A 300 g camera is screwed down by hand on a flat plate at the top of a small quadrotor. Between the two goes a pad that stops the camera swivelling and keeps the screw from working loose under rotor vibration.

Measured from the screw's axis, y forward:

- Plate: flat, 48 mm wide, front edge at y = 13 mm.
- Two screw heads stand on the plate, with their front edges at y = -13.25 mm and x = ±18 mm. The pad must stay clear of them.
- Camera base: 124 x 26 mm, centred on the axis.
- Screw: 1/4-20, reaching 6 mm above the plate when tight. At least 4 mm must enter the camera.
- Clamping force: about 470 N.
- Twist to resist: 18 N at the camera's end, 62 mm out, or 1.1 N m.
- The pad stays on the plate when the camera comes off. Yearly need: one.

Grip and spring are both wanted here, and rubber gives both. I cut the pad by laser from self-adhesive EPDM sheet; a single piece does not pay for a cutting die. The adhesive keeps it on the plate.

Thickness is limited by the screw: 1.5 mm leaves 6 - 1.5 = 4.5 mm of thread in the camera, and still gives the joint some spring, which keeps the screw tight.

The pad is 44 x 22 mm, because width resists twist. With a mean radius of some 13 mm and friction of 0.5, 470 N holds 470 x 0.5 x 0.013 = 3 N m, well over 1.1 N m. Its back edge, at y = -11 mm, clears the screw heads by 2 mm. The corners have a 4 mm radius. A 12 mm hole leaves the screw free all round.

The part in build123d (millimetres):

```python
"""Camera pad. Self-adhesive rubber. 0.6 N m on the camera screw's hand wheel draws the camera onto it with 470 N; it then holds 3 N m against swivelling, and keeps the screw tight."""

from build123d import *

CAMERA_PAD_W, CAMERA_PAD_L, CAMERA_PAD_T, CAMERA_PAD_R, CAMERA_PAD_EYE = 44, 22, 1.5, 4, 12

with BuildPart() as part:
    with BuildSketch():
        RectangleRounded(CAMERA_PAD_W, CAMERA_PAD_L, CAMERA_PAD_R)
        Circle(CAMERA_PAD_EYE / 2, mode=Mode.SUBTRACT)
    extrude(amount=CAMERA_PAD_T)

result = part.part
```
